Please design the crank that sits on each end of a toy robot's drive shaft and rocks a leg. Distances are from the shaft's middle, along it.

The shaft is a 3 mm hexagon that ends at 10.6. It has no other bearing: your part must carry it in the gearbox wall. That wall lies from 7.5 to 9.0, with a 7.6 hole, and outside it a plain ring stands out to 11.35, which we can bore to suit you up to 11 mm. The leg's lever lies from 11.7 to 13.9 and has a slot for a crank pin; the throw is 3 mm. The lever also stops your part from coming off.

Torque reaches 75 N mm at 71 rpm. When a child pushes a foot at dead centre, the pin takes 116 N. Case and lever are ABS. Grease is allowed, metal bushes are not. 200,000 a year, two per toy.

The 116 N should go into the case as close to the pin as possible, so that the 3 mm shaft only has to resist tilting. So the crank disc is itself the journal: 10.8 across in an 11.0 ring, from 9.2 to 11.4. That diameter just surrounds the pin, whose far side lies 3 + 2 = 5 from the axis.

The pin is 4 mm thick and loaded about 1.4 from its root: 116 × 1.4 / 6.28 = 26 MPa. At 3 mm it would be 61 MPa, about the strength of acetal. I choose acetal because it slides well on the ABS of ring and lever and moulds accurately.

A 7 mm hub reaches back through the wall to 7.2 and gives the hexagon 3.4 of engagement. The socket is 2.94 across flats, a light press. The hexagon carries the torque, so a loose press does no harm. The gate is on the pin's end, which keeps the journal smooth.

The part in FreeCAD (millimetres):

```python
"""Eccentric. Its rim is the shaft's journal, so the case takes the pin's force close beside it. The hexagon carries the torque, and the leg's lever keeps it on however the press fit turns out."""

import math
import FreeCAD as App
import Part
from FreeCAD import Vector

PRESS = 0.06
THROW = 3
LEVER_X = (11.7, 13.9)
CRANK_PIN_D = 4
CASE_X, CASE_WALL = 9, 1.5
SHAFT_AF, SHAFT_L, JOURNAL_D, CRANK_HUB_D = 3, 21.2, 10.8, 7

X = Vector(1, 0, 0)


def bar(across):
    """The crank shaft's section: a hexagon with two corners on the u axis."""
    return [(across / math.sqrt(3) * math.cos(k * math.pi / 3), across / math.sqrt(3) * math.sin(k * math.pi / 3)) for k in range(6)]


disc, r = CASE_X + 0.2, CRANK_PIN_D / 2
hub = CASE_X - CASE_WALL - 0.3

crank = Part.makeCylinder(JOURNAL_D / 2, LEVER_X[0] - 0.3 - disc, Vector(disc, 0, 0), X)
crank = crank.multiFuse([
    Part.makeCylinder(CRANK_HUB_D / 2, disc - hub, Vector(hub, 0, 0), X),
    Part.makeCylinder(r, LEVER_X[1] - 0.3 - (disc + 1.5), Vector(disc + 1.5, 0, -THROW), X),
    Part.makeCone(r, r - 0.3, 0.3, Vector(LEVER_X[1] - 0.3, 0, -THROW), X),
]).removeSplitter()

corners = [Vector(7, u, v) for u, v in bar(SHAFT_AF - PRESS)]
socket = Part.Face(Part.makePolygon(corners + corners[:1])).extrude(X * (SHAFT_L / 2 - 7))
crank = crank.cut(socket)

result = crank
Part.show(result)
```
